- Closes the underside of a small charging dock, and supports what lies inside.
- Datum: floor, centreline, below the front of the dock's upright; X toward the foot's tip, Z up.
- Housing: egg-shaped opening, about 71.4 x 45.4 mm. Three bosses, 4 mm across with blind 1.6 mm holes, end at Z 3.8, at (-16.7, 0), (9.3, -17) and (35.3, 0).
- The side wall has a slot for a USB-C socket, 9.8 mm wide at X 0.3, open at the bottom. It must be closed up to the socket, at Z 5.3. Outside, the wall is cut flat there, 13 mm wide at Y 23.5, for the plug's grip.
- Circuit board: underside at Z 4.1. Two 1.6 mm screws hold it from below to ABS bosses of the housing, 3.6 mm across and 3.4 mm long, at (10.8, 14.5) and (2.3, -3.5); their heads reach down to Z 2.8. Two contact pins at X 12, Y ±4.5 are pressed down with 0.3 N each; the socket at (0.3, 16 to 23) takes the push of a plug, toward -Y.
- Steel weight: 5 mm thick, rear edge at X 20.3, 7 mm hole at (35.3, 0), held down from above at Z 7.6.
- A rubber sheet will be stuck underneath, at Z 1. Nothing may stand out there.
- Number a year: 30,000.

The board and the weight both rest on this plate, so I let it place the weight too. It is moulded in ABS, 1.6 mm thick, from Z 1 to 2.6, and about 0.2 mm smaller than the opening all round, which narrows a little upward.

At each boss a raised cup, 6.3 mm across, takes a sunk 2 mm screw. The heads stay 0.1 mm above the underside, which leaves it flat for the rubber. The front cup also enters the weight's 7 mm hole and holds it in place. A low rib, 1.2 mm high, along the weight's rear edge keeps it from turning round that cup.

Three posts of 2.6 mm support the board: one between the contact pins, one under the USB socket, and one further back. The pins' push then goes to the floor and not into the board's screws. A plug pushes level, which the posts can't take: that goes through the board's two screws into the housing. The socket lies to one side of them, so at 20 N the one at (2.3, -3.5) takes the most, about 14 N. That is little for 1.6 mm steel. Its boss, bent over some 4 mm, gets about 12 MPa, and ABS bears about 40.

A tongue on the edge fills the wall's slot up to Z 5.1, just below the socket. The rubber hides the screws, so opening the dock means peeling it off.

CAD program (CadQuery, mm):

```python
"""Dock sole. The origin is on the floor, 60.3 mm in front of the brief's datum: X here is the brief's X less 60.3."""

from math import radians, tan
import cadquery as cq

WALL = 1.8
DRAFT = 1
BOSS_DRAFT = 0.6
RIB = 1.1
GAP = 0.15  # at each side of the tongue
BOARD_SCREW = 2
CLEAR = 0.2
SMALL_BOSS, BOSS = 3.6, 4
HALF_WIDTH = 26.6
BOARD_T = 1.2
DOCK_X = -60.3
FOOT_OUTLINE = [(-22, 0), (-20.8, 11), (-17.5, 18.2), (-12.5, 22.2), (-3, 24.2), (12, 24.2), (24, 22.6), (38, 18.4), (47.5, 12), (53, 0)]  # from the dock's face
DOCK_FOOT_Z = (0.6, 10.5)
SOLE_Z = 1
SOLE_T = 1.6
DOCK_BOARD_Z, DOCK_BOARD_Y = 4.1, 21.6
USB_X = -60
USB_FLAT = 13
USB_FLAT_Y = 23.5
DOCK_BOARD_POSTS = [(-48, 0), (-60, 17.5), (-63, 3)]
SOLE_SCREWS, SOLE_CUP_Z = [(-77, 0), (-51, -17), (-25, 0)], 3.8
BALLAST_X = (-40, -24, -12.5)
BALLAST_HALF = (19.5, 15.5, 7)


def slope(angle):
    return tan(radians(angle))


def both(half):
    """An outline from its half on one side of the first axis."""
    return [*half, *((u, -v) for u, v in reversed(half) if v)]


def posts(spots, root, tip, d, draft=BOSS_DRAFT):
    """Round bosses, or the pins that core holes: d across at the tip, drafted toward the root."""
    height = tip - root
    return (
        cq.Workplane(origin=(0, 0, root))
        .pushPoints(spots)
        .circle(d / 2 + height * slope(draft))
        .extrude(height, taper=draft)
    )


def pad(x, y, root, tip, draft=DRAFT):
    """A rib, pad or pocket that spans x and y at its tip, drafted toward its root."""
    more = abs(tip - root) * slope(draft)
    length, width = x[1] - x[0], y[1] - y[0]
    return (
        cq.Workplane(origin=(sum(x) / 2, sum(y) / 2, root))
        .rect(length + 2 * more, width + 2 * more)
        .workplane(offset=tip - root)
        .rect(length, width)
        .loft(ruled=True)
    )


def about(middle, size):
    return middle - size / 2, middle + size / 2


def foot_outline(z, inset):
    (back, _), (nose, _) = FOOT_OUTLINE[0], FOOT_OUTLINE[-1]
    middle, half = (back + nose) / 2, max(y for _, y in FOOT_OUTLINE)
    points = [
        (DOCK_X + middle + (x - middle) * (1 - inset / (nose - middle)), y * (1 - inset / half))
        for x, y in both(FOOT_OUTLINE)
    ]
    return cq.Workplane(origin=(0, 0, z)).spline(points, periodic=True, makeWire=True)


def usb_notch(more=0, top=DOCK_BOARD_Z + BOARD_T + 3.45):
    """For a USB-C socket, whose shell is 8.94 x 3.26."""
    return (
        cq.Workplane("XZ", origin=(USB_X, DOCK_BOARD_Y + 0.2, 0))
        .polyline([(-4.9 - more, -1), (4.9 + more, -1), (4.7 + more, top), (-4.7 - more, top)])
        .close()
        .extrude(-4)
    )


def usb_flat():
    """Room for the grip of a USB-C plug, 12.35 x 6.5, which stops 0.45 from the socket's mouth."""
    return pad(about(USB_X, USB_FLAT), (USB_FLAT_Y, HALF_WIDTH), DOCK_FOOT_Z[1] + 1, 0)


top, tongue_z = SOLE_Z + SOLE_T, DOCK_BOARD_Z + BOARD_T - 0.2
tongue = (
    usb_notch(-GAP)
    .cut(usb_flat())
    .intersect(
        cq.Workplane(origin=(USB_X, DOCK_BOARD_Y, SOLE_Z))
        .box(20, 20, tongue_z - SOLE_Z, centered=(True, True, False))
    )
)
sole = (
    foot_outline(SOLE_Z, WALL + 0.3)
    .extrude(SOLE_T)
    .union(tongue)
    .union(posts(SOLE_SCREWS, top, SOLE_CUP_Z, BOSS + 2.3))
    .cut(posts(SOLE_SCREWS, SOLE_Z, SOLE_CUP_Z - 1, BOSS + 0.2))
    .cut(posts(SOLE_SCREWS, SOLE_Z, SOLE_CUP_Z, BOARD_SCREW + CLEAR, 0))
    .union(pad(about(BALLAST_X[0] - 0.2 - RIB / 2, RIB), about(0, 2 * BALLAST_HALF[0] - 4), top, top + 1.2))  # keeps the ballast from turning
    .union(posts(DOCK_BOARD_POSTS, top, DOCK_BOARD_Z, SMALL_BOSS - 1))  # these take the downward push on spring pins and socket
)

result = sole
```
